- Six water hoses, 10 mm outside, run lengthwise through a welding gun's frame. This piece keeps them in their lanes.
- It mounts on the front face of a cross beam, 160 mm wide and 25 mm high, which has M6 threads 30 mm either side of its centre.
- Lanes from the centre of that face (across, up): (71, 39), (71, 24), (-71, 24), (-56, 37), (0, -21) and (16, -21).
- The hoses at (71, 39) and (-71, 24) go on to a moving arm and flex at every weld. Their pull must not reach the fittings behind.
- Side plates stand 80 mm either side of the centre; a rectifier's underside is 53 mm above it.
- Wet, up to about 60 °C. 150 a year.

A comb that holds flexing hoses must not chafe them, so acetal suits: smooth, tough and indifferent to water. At 150 a year a flat piece, laser-cut from 5 mm sheet, needs no tool.

Each lane is a closed 10 mm hole, the hose's own diameter. It keeps the hose in its lane but doesn't grip it, so alone it would let the pull of the two that flex slide through to the fittings. Each of these two therefore gets a cable tie, 4.8 mm wide, drawn tight round the hose as a stop against the comb's rear face, with some slack behind it. Put the tie on first, its head turned inward as the side plate is only 4 mm from the hose, and thread the hose in from behind. Left square, the front edges of these two holes would chafe, so they are rounded 1 mm, by hand after cutting, which leaves 2 mm of wall at the mouth. The price is that hoses are threaded through before their ends are plugged in.

The outline follows the lanes. A 24 mm high bar covers the beam's face and takes the two M6 screws. An arm rises at each end for the upper four hoses, and a short tongue hangs below for the other two. Behind the rounded mouths, at least 3 mm of material stays round every hole. The arms end 6 mm below the rectifier, and 1 mm remains to each side plate.

The model, in build123d:

```python
"""Hose comb."""

from functools import cache
from build123d import *

CLEAR = {3: 3.4, 4: 4.5, 5: 5.5, 6: 6.6, 8: 9, 10: 11, 12: 13.5}
SHEET = 3  # default thickness; the comb has its own
BEAM_Z = -85
UPPER_LANES, LOWER_LANES, TERMINAL_LANES = ((71, -46), (-71, -61)), ((16, -106), (0, -106)), ((-56, -48), (71, -61))
COMB_T, COMB_SCREWS = 5, [(-30, BEAM_Z), (30, BEAM_Z)]
COMB_OUTLINE = [(-79, -38, 4), (-79, -97, 4), (-10, -97, 3), (-10, -115, 5), (26, -115, 5), (26, -97, 3), (79, -97, 4), (79, -38, 4), (60, -38, 4), (60, -73, 6), (-46, -73, 6), (-46, -38, 4)]
HOSE_D = 10
COMB_MOUTH_R = 1  # rounds the front edges of the two holes whose hoses flex
CUT = Mode.SUBTRACT


def rounded(points, plane=Plane.XY):
    """A polygon whose corners take the radii given with them."""
    if sum(a[0] * b[1] - a[1] * b[0] for a, b in zip(points, [*points[1:], points[0]])) < 0:
        points = points[::-1]
    with BuildSketch(plane) as shape:
        Polygon(*[p[:2] for p in points], align=None)
        for x, y, radius in (p for p in points if len(p) == 3):
            fillet(shape.vertices().sort_by_distance((x, y, 0))[0], radius)
    return shape.sketch


def cut_sheet(outline, holes, thick=SHEET):
    with BuildPart() as sheet:
        with BuildSketch():
            add(rounded(outline))
            for centre, d in holes:
                with Locations(centre):
                    Circle(d / 2, mode=CUT)
        extrude(amount=thick)
    return sheet.part


@cache
def make_hose_comb():
    """Keeps the six long hoses in their lanes.

    x runs across and y up; the centre of the beam's front face is at (0, -85), and the comb's face at z = 5 lies on it.
    """
    with BuildPart() as comb:
        add(cut_sheet(COMB_OUTLINE, [*[(lane, HOSE_D) for lane in UPPER_LANES + LOWER_LANES + TERMINAL_LANES], *[(p, CLEAR[6]) for p in COMB_SCREWS]], COMB_T))
        front = comb.edges().group_by(Axis.Z)[0]
        fillet([front.sort_by_distance((*lane, 0))[0] for lane in UPPER_LANES], COMB_MOUTH_R)  # a cable tie behind each of these holes takes the hose's pull
    return comb.part


result = make_hose_comb()
```
